This wheel drives the last pinion of a servo's gear train and is pressed on that pinion's upper end. Datum: the shoulder under the wheel, on the shared axis.

- Pinion carried: 10 teeth, module 0.5, 20°, shift +0.4. Above the shoulder its teeth are turned down to 5.6 mm over 2.55 mm. It enters from below, and its end runs against a bush.
- Driving pinion: 11 teeth, module 0.3, 20°, shift +0.45, at 8.6 mm centres, teeth from z = -0.35 to 2.8. Reduction 45:11.
- A 6.9 mm shaft stands 11 mm from the axis.
- 1.0 N·m at stall, 470 rpm, with frequent reversals.
- Grease, closed case; 5,000 a year.

At stall the teeth carry 1.0/0.0069 = 145 N at module 0.3, and they reverse all the time. That calls for hard flanks on a tough core: 16MnCr5, hobbed and case-hardened, then ground flat.

The ratio gives 45 teeth. A shift of +0.27 closes the mesh at 8.6 mm and puts the tips at 14.26 mm, which clears the neighbouring shaft by 0.42 mm. The face is 2.4 mm. It stays 0.15 mm below the pinion's end, so the pinion and not the wheel runs against the bush.

Friction alone is a poor way to hold 1.0 N·m on a 5.6 mm seat. The bore is broached with ten keys, 0.3 mm deep, that reach into the gaps between the pinion's stubs. They bear about 377 N over 5.7 mm², or 66 MPa. The fit is 0.02 mm tight, and a countersink on the underside centres the pinion as it enters.

The part in build123d (millimetres):

```python
"""Wheel C."""

from collections import namedtuple
from math import acos, cos, degrees, pi, radians, sin, tan
from build123d import *

FINE_BREAK = 0.1
BACKLASH = 0.01
MIDDLE_BACKLASH = 0.03
Gear = namedtuple("Gear", "module teeth shift face thinning", defaults=[BACKLASH])
PRESSURE_ANGLE = 20
WHEEL_C = Gear(0.3, 45, 0.27, 2.4, MIDDLE_BACKLASH)
PINION_C = Gear(0.5, 10, 0.4, 7.35)
PRESS = 0.02
RUN = 0.03
STUB_C = 5.6
KEY_H = 0.3
BASE = (Align.CENTER, Align.CENTER, Align.MIN)


def upside_down(x, y, z):
    return Location((x, y, z), (180, 0, 0))


def tip_d(gear):
    return gear.module * (gear.teeth + 2 + 2 * gear.shift)


def root_d(gear):
    return gear.module * (gear.teeth - 2.5 + 2 * gear.shift)


def base_d(gear):
    return gear.module * gear.teeth * cos(radians(PRESSURE_ANGLE))


def half_tooth(gear, d):
    """Half the angle that an involute tooth spans at diameter d."""
    pressure, there = radians(PRESSURE_ANGLE), acos(min(1, base_d(gear) / d))
    on_pitch = (pi / 2 + 2 * gear.shift * tan(pressure) - gear.thinning / gear.module) / gear.teeth
    return degrees(on_pitch + tan(pressure) - pressure - tan(there) + there)


def polar(d, angle):
    return d / 2 * cos(radians(angle)), d / 2 * sin(radians(angle))


def gear_outline(gear):
    """Involute teeth, one of them on +X."""
    inner, outer, step = root_d(gear), tip_d(gear), 360 / gear.teeth
    start = max(inner, base_d(gear))
    flank = [(d, half_tooth(gear, d)) for d in (start, (start + outer) / 2, outer)]
    foot, top = flank[0][1], flank[-1][1]
    with BuildSketch(mode=Mode.PRIVATE) as outline:
        with BuildLine():
            for at in (k * step for k in range(gear.teeth)):
                for side in (-1, 1):
                    ThreePointArc([polar(d, at + side * half) for d, half in flank])
                    if start > inner:
                        Line(polar(inner, at + side * foot), polar(start, at + side * foot))
                ThreePointArc(polar(outer, at - top), polar(outer, at), polar(outer, at + top))
                ThreePointArc(polar(inner, at + foot), polar(inner, at + step / 2), polar(inner, at + step - foot))
        make_face()
    return outline.sketch


def keyed_bore(pinion, stub):
    """Corners of a wheel's broached bore: it is tight on the pinion's stubs and has a key in each gap."""
    outer, inner = stub - PRESS, stub - 2 * KEY_H
    top, foot = (half_tooth(pinion._replace(thinning=-RUN), d) for d in (outer, inner))
    notch = [(inner, -foot), (outer, -top), (outer, 0), (outer, top), (inner, foot)]
    return [polar(d, k * 360 / pinion.teeth + angle) for k in range(pinion.teeth) for d, angle in notch]


def keyed_mouth(stub):
    """The countersink that centres a pinion's stubs on a wheel's keys; its wide end lies on z = 0."""
    depth = KEY_H + 2 * FINE_BREAK
    return Cone(stub / 2 + FINE_BREAK, stub / 2 + FINE_BREAK - depth, depth, align=BASE, mode=Mode.PRIVATE)


gear = WHEEL_C
pinion = PINION_C
stub = STUB_C
mouth_up = False

mouth = keyed_mouth(stub)
with BuildPart(mode=Mode.PRIVATE) as wheel:
    with BuildSketch():
        add(gear_outline(gear))
        Polygon(*keyed_bore(pinion, stub), align=None, mode=Mode.SUBTRACT)
    extrude(amount=gear.face)
    with Locations(upside_down(0, 0, gear.face) if mouth_up else Location()):
        add(mouth, mode=Mode.SUBTRACT)

result = wheel.part
```
